Lower bearing for a micro servo's output, held in an aluminium deck. All heights are from the deck's top face, on the output axis.

The deck is 1.7 mm thick, with a 3.0 mm hole and a recess of 4.1 × 0.3 mm at the top. The sensor lies flat against its underside.

A hardened shaft of 1.2 mm runs in the bush, greased, through 95° each way, with up to 85 N sideways at stall. Its 1.6 mm shoulder, with a 0.1 mm corner radius, sits 1.0 mm up and must land on the bush when the horn is pushed.

A free gear with a 1.63 mm bore turns on the shaft, and its underside must be carried 0.9 mm up. Between it and the deck runs another wheel, 9.84 mm across, on an axis 5.98 mm away, from 0.1 to 0.7 mm up.

Quantity: 20,000 a year.

One turned piece of phosphor bronze can be journal, thrust face and spacer at once, and bronze runs well on a hard greased shaft.

The body is 3.03 mm, pressed into the 3.0 mm hole, and ends 1.65 mm down, 0.05 mm short of the sensor. The flange, 4.0 × 0.3 mm, fills the recess flush, because the neighbouring wheel passes only 0.1 mm above it.

A neck of 1.9 mm rises 0.9 mm to carry the free gear and catch the shaft's shoulder. It clears the wheel's tips by 5.98 - 4.92 - 0.95 = 0.11 mm, so it can hardly be thicker.

The bore is 1.22 mm. A relief of 1.6 mm from below and a mouth of 1.42 mm, which clears the shaft's corner radius, leave 1.5 mm of bearing. At stall that bears 85 / (1.2 × 1.5) = 47 MPa.

The part in build123d (millimetres):

```python
"""Bush. The flange's top lies at 0."""

from collections import namedtuple
from build123d import *

backlash = 0.015  # off each gear's tooth
motor_backlash = 0.045  # off the lower wheel's tooth instead
Gear = namedtuple("Gear", "module teeth shift tip_d face pressure_angle backlash", defaults=[20, backlash])
lower_wheel = Gear(0.3, 32, -0.6, 9.84, 0.6, backlash=motor_backlash)
wheel_gap, end_play, running_play = 0.2, 0.1, 0.02
press = 0.03
deck_z = -1.5
bottom_wheel_z = deck_z + end_play
centre_wheel_z = bottom_wheel_z + lower_wheel.face + wheel_gap
lead_in = 0.15
tail_d = 1.2
tail_bore = tail_d + running_play
bush_d = 3.0
bush_l = 1.65
bush_flange_d = 4.0
bush_flange_t = 0.3
bush_neck_d, bush_neck_h, bush_mouth_d, bush_relief_d, bush_relief_l = 1.9, centre_wheel_z - deck_z, 1.42, 1.6, 0.95


def turned(profile):
    """The half section of a round piece from (diameter, height) corners."""
    with BuildSketch(Plane.XZ, mode=Mode.PRIVATE) as section:
        Polygon(*[(d / 2, z) for d, z in profile], align=None)
    return section.sketch


bush_profile = [(bush_d + press - 2 * lead_in, -bush_l), (bush_d + press, lead_in - bush_l), (bush_d + press, -bush_flange_t),
                (bush_flange_d, -bush_flange_t), (bush_flange_d, 0), (bush_neck_d, 0), (bush_neck_d, bush_neck_h)]

with BuildPart() as bush:
    revolve(turned([(0, -bush_l), *bush_profile, (0, bush_neck_h)]))
    with Locations((0, 0, bush_neck_h)):
        CounterSinkHole(tail_bore / 2, bush_mouth_d / 2, bush_neck_h + bush_l, 90)
    with Locations(Location((0, 0, -bush_l), (180, 0, 0))):
        Hole(bush_relief_d / 2, bush_relief_l)

result = bush.part
```
